The saddle pan of a suspended exoskeleton is a 6.35 mm metal plate, and when the wearer's thigh swings 30° back it presses against the plate's edge; this piece keeps the metal off his leg. With y backward from below the hip joints, the pan runs from −55 to 140 mm and is 144 mm wide from 45 to 110 mm, 44 mm at −5 mm and 32 mm at the nose. Behind 110 mm it narrows to 96 mm at the rear edge. Straight lines join these widths, and every corner but the rear two is rounded to a radius of 15 mm. A seat cushion lies flush on its top and overhangs the edge by 10 mm, except at the rear, where no leg can touch. Three are made a year, for indoor use.

Only the pan's sides and nose ever meet a leg, so the rim is a U, open at the rear. I knife-cut it flat from 20 mm foam sheet. Its inner line is the pan's outline and its outer line lies 10 mm further out, level with the cushion, so thigh and trousers find no step.

It is glued on with its top flush with the pan's. The plate takes up 6.35 mm of the depth, and the remaining 13.65 mm hangs below. That is the part that matters: a thigh going back comes up against the lower edge of the plate, and there it meets foam first.

A thin edge trim would cover the corner but give hardly any cushion. More than 10 mm of width would spread the thighs further apart. The foam softens the edge but doesn't remove the pressure at full extension.

CAD program (CadQuery, mm):

```python
"""Seat rim. Foam round the pan's edge."""

import cadquery as cq

FOAM = 20
SEAT_RIM = 10
SEAT_OUTLINE = [(48, 140), (72, 110), (72, 45), (22, -5), (16, -55)]


def both_sides(half):
    return [*half, *((-x, y) for x, y in reversed(half))]


seat = (
    cq.Workplane("XY")
    .polyline(both_sides(SEAT_OUTLINE[::-1]))
    .close()
    .extrude(FOAM)
    .edges("|Z and (not >Y)")
    .fillet(15)
)

# the rim stops level with the seat's back edge
beyond = cq.Workplane("XY", origin=(0, SEAT_OUTLINE[0][1], 0)).box(
    200, 50, FOAM, centered=(True, False, False)
)

rim = (
    seat.faces(">Z")
    .wires()
    .toPending()
    .offset2D(SEAT_RIM)
    .extrude(-FOAM, combine=False)
    .cut(beyond)
    .cut(seat)
)

result = rim
```
